Some of our gas valves are clamped in a panel by their neck, and this part does the clamping from the front. The panel is 1.5 to 4.5 mm thick with a 19.8 mm hole, and lies on the valve's block, which is the datum. The neck carries a 3/4-20 UNEF thread, fully formed from 2.8 to 7.9 mm above it, and the handle's 22.6 mm hub starts at 9.0. It is tightened with an ordinary spanner, sees indoor air and valve temperatures from -53 to 148 °C, and is needed 5,000 times a year.

Thickness is the tight size. At 4 mm, the nut on a 4.5 mm panel ends at 8.5, half a millimetre under the hub. On a 1.5 mm panel it reaches from 1.5 to 5.5 and catches 2.7 mm of full thread, about two turns. That is thin, but it only has to clamp a small valve.

It is 25.4 mm across flats, so it overlaps the 19.8 mm hole by 2.8 mm all round and takes a 1 in spanner. Both faces are bevelled at 15°, which takes the sharp corners off the panel's paint and lets the nut go on either way up.

Hexagon bar of 316 stainless already has the flats, so the lathe faces, bevels, bores, threads and parts it in one chucking.

The model, in CadQuery:

```python
"""Panel nut. Heights count from its face on the panel; the valve's block lies a panel's thickness below."""

from math import radians, sqrt, tan
import cadquery as cq

NECK_THREAD = 19.05
NUT_AF = 25.4
NUT_T = 4
NUT_BEVEL = 15


def turned(points):
    """A solid of revolution from its half section."""
    return cq.Workplane("XZ").polyline(points).close().revolve(360, (0, 0, 0), (0, 1, 0))


flat, corner = NUT_AF / 2, NUT_AF / sqrt(3) + 1
drop = (corner - flat) * tan(radians(NUT_BEVEL))
nut = (
    cq.Workplane("XY")
    .polygon(6, 2 * NUT_AF / sqrt(3))
    .extrude(NUT_T)
    .intersect(turned([(0, 0), (flat, 0), (corner, drop), (corner, NUT_T - drop), (flat, NUT_T), (0, NUT_T)]))
    .faces(">Z")
    .workplane(origin=(0, 0, NUT_T))
    .hole(NECK_THREAD)
)

result = nut
```
